We need the roof plate of a small ducted quadcopter. It carries the battery and the seat of an action camera. Take x across and y aft from the middle of the rotors.

It rests on four 5 mm posts with M3 threads at (±11, -70.7) and (±7, 49.7). The camera seat lies on top and is held by the front posts' screws and by two more M3 screws at (±11, -36.2), where there is no post.

The inlet lips of the ducts are circles of 44.7 mm radius about (±56.8, ±45). They end 1.4 mm below the plate's underside, and nothing may touch them.

A 200 g battery is held by a 15 mm strap round the plate near y = 0, and its lead comes up at the tail. At full throttle the battery presses with 6.7 N, and the camera with 3.8 N at y = -48. Keep it light. Yearly number: 500.

The two screws without posts settle the material. A nut under the plate would hit the duct lips, so the plate itself must hold an M3 thread. In 2 mm of 7075-T6 there are four turns. The edge swells there to leave 2.7 mm of metal outside each hole.

A solid plate 27.6 mm wide would sag 6.7 × 120.4³ / (48 × 71,700 × 18.4) = 0.18 mm under the battery. That leaves room to cut weight: six triangular windows leave a truss between the edges, with three chevrons behind and a window under the camera seat. I estimate up to 0.4 mm of sag with these, against 1.4 mm available; this needs a test.

Two pairs of hooked horns leave a 16.4 mm seat for the strap. A slot open at the tail passes the battery lead. The plate is routed, tapped, tumbled and anodised, with a fine cutter for the horns' roots.

The part in CadQuery (millimetres):

```python
"""Top plate."""

from math import radians, sin, tan
import cadquery as cq

TOP_T = 2
FRONT_X, FRONT_Y = 11, -70.7
REAR_X, REAR_Y = 7, 49.7
CRADLE_PITCH = 34.5
MID_Y = FRONT_Y + CRADLE_PITCH
FRONT_POSTS = [(-FRONT_X, FRONT_Y), (FRONT_X, FRONT_Y)]
REAR_POSTS = [(-REAR_X, REAR_Y), (REAR_X, REAR_Y)]
CRADLE_TAPS = [(-FRONT_X, MID_Y), (FRONT_X, MID_Y)]
M3 = 3
M3_CLEAR = 3.2
TOP_X, TOP_EAR_R, TOP_TAPER_Y = 13.8, 3.3, 18.5
NOSE_NOTCH_Y = -62
EAR_INNER_X, EAR_OUTER_X, TAPER_X, TAIL_EAR_X = 7.5, 14.1, 13, 10.1
TAIL_SLOT_X, TAIL_SLOT_MOUTH_X, TAIL_SLOT_Y = 2.9, 3.5, 42.2
STRAP_Y = 0.6  # middle of the seat for a 15 mm battery strap
HORN = [(TOP_X, 17, 3), (17.9, 11.8, 4), (19.3, 4.1, 1.2), (16.5, 4.1, 1.2), (15.7, 8.2, 0.85), (TOP_X, 8.2, 0.85)]
TRUSS_Y, TRUSS_PITCH, TRUSS_R = 6.7, 18, 1.7
TRUSS_HALF, TRUSS_INNER, TRUSS_OUTER, TRUSS_DEPTH = 9.9, 1.7, 11.8, 10.1
CHEVRONS = [(19, 4.4, 9.4), (26.1, 3.3, 7), (31.1, 3.3, 7)]  # point, width, half span
CHEVRON_SWEEP, CHEVRON_R = 20, 1.3
FOOT_WINDOW_Y, FOOT_WINDOW = -49.4, (18, 18, 3)  # under the camera seat
TAP_LOBE_X, TAP_LOBE_L = 15.4, 8  # the edge swells round the tapped holes for the camera seat


def outline(corners):
    """A closed wire from corners (x, y, radius)."""
    points = [cq.Vector(x, y, 0) for x, y, _ in corners]
    wire = cq.Workplane("XY")
    for i, (_, _, r) in enumerate(corners):
        corner = points[i]
        back = (points[i - 1] - corner).normalized()
        ahead = (points[(i + 1) % len(points)] - corner).normalized()
        half_angle = back.getAngle(ahead) / 2
        start = corner + back * (r / tan(half_angle))
        end = corner + ahead * (r / tan(half_angle))
        middle = corner + (back + ahead).normalized() * (r / sin(half_angle) - r)
        wire = wire.lineTo(start.x, start.y) if i else wire.moveTo(start.x, start.y)
        wire = wire.threePointArc((middle.x, middle.y), (end.x, end.y))
    return wire.close()


def mirrored(corners, x=1):
    return [(c[0] * x, c[1], c[2]) for c in corners]


def both_sides(half):
    """The whole of an outline that is given for +x, from centre line to centre line."""
    half = [c for c in half if c[0] or c[2]]
    return half + mirrored([c for c in reversed(half) if c[0]], x=-1)


nose, tail = FRONT_Y - TOP_EAR_R, REAR_Y + TOP_EAR_R
horn = [(x, STRAP_Y + y, r) for x, y, r in HORN]
front_horn = [(x, STRAP_Y - y, r) for x, y, r in HORN]
nose_edge = [(0, NOSE_NOTCH_Y, 0), (EAR_INNER_X, NOSE_NOTCH_Y, 7), (EAR_INNER_X, nose, 3), (EAR_OUTER_X, nose, 3)]
tail_edge = [(TAPER_X, TOP_TAPER_Y, 3), (TAIL_EAR_X, tail, 3), (TAIL_SLOT_MOUTH_X, tail, 3),
             (TAIL_SLOT_X, TAIL_SLOT_Y, 2.8), (0, TAIL_SLOT_Y, 0)]
lobe = [(TOP_X, MID_Y - TAP_LOBE_L, 8), (TAP_LOBE_X, MID_Y, 8), (TOP_X, MID_Y + TAP_LOBE_L, 8)]
half = nose_edge + lobe + front_horn + horn[:0:-1] + tail_edge

plate = outline(both_sides(half)).extrude(TOP_T)
for k in range(3):
    y = TRUSS_Y - k * TRUSS_PITCH
    base, point = (TRUSS_OUTER, TRUSS_OUTER - TRUSS_DEPTH) if k % 2 else (TRUSS_INNER, TRUSS_INNER + TRUSS_DEPTH)
    triangle = [(base, y - TRUSS_HALF, TRUSS_R), (point, y, TRUSS_R), (base, y + TRUSS_HALF, TRUSS_R)]
    for side in (-1, 1):
        plate = plate.cut(outline(mirrored(triangle, x=side)).extrude(TOP_T))
for y, width, span in CHEVRONS:
    tip = y + span * tan(radians(CHEVRON_SWEEP))
    chevron = [(0, y, 2), (span, tip, CHEVRON_R), (span, tip + width, CHEVRON_R), (0, y + width, 2)]
    plate = plate.cut(outline(both_sides(chevron)).extrude(TOP_T))

window_x, window_y, window_r = FOOT_WINDOW
window = (
    cq.Workplane("XY")
    .center(0, FOOT_WINDOW_Y)
    .rect(window_x, window_y)
    .extrude(TOP_T)
    .edges("|Z")
    .fillet(window_r)
)
plate = plate.cut(window)

result = (
    plate.faces(">Z")
    .workplane(origin=(0, 0, 0))
    .pushPoints(FRONT_POSTS + REAR_POSTS)
    .hole(M3_CLEAR)
    .faces(">Z")
    .workplane(origin=(0, 0, 0))
    .pushPoints(CRADLE_TAPS)
    .hole(M3)
)
```
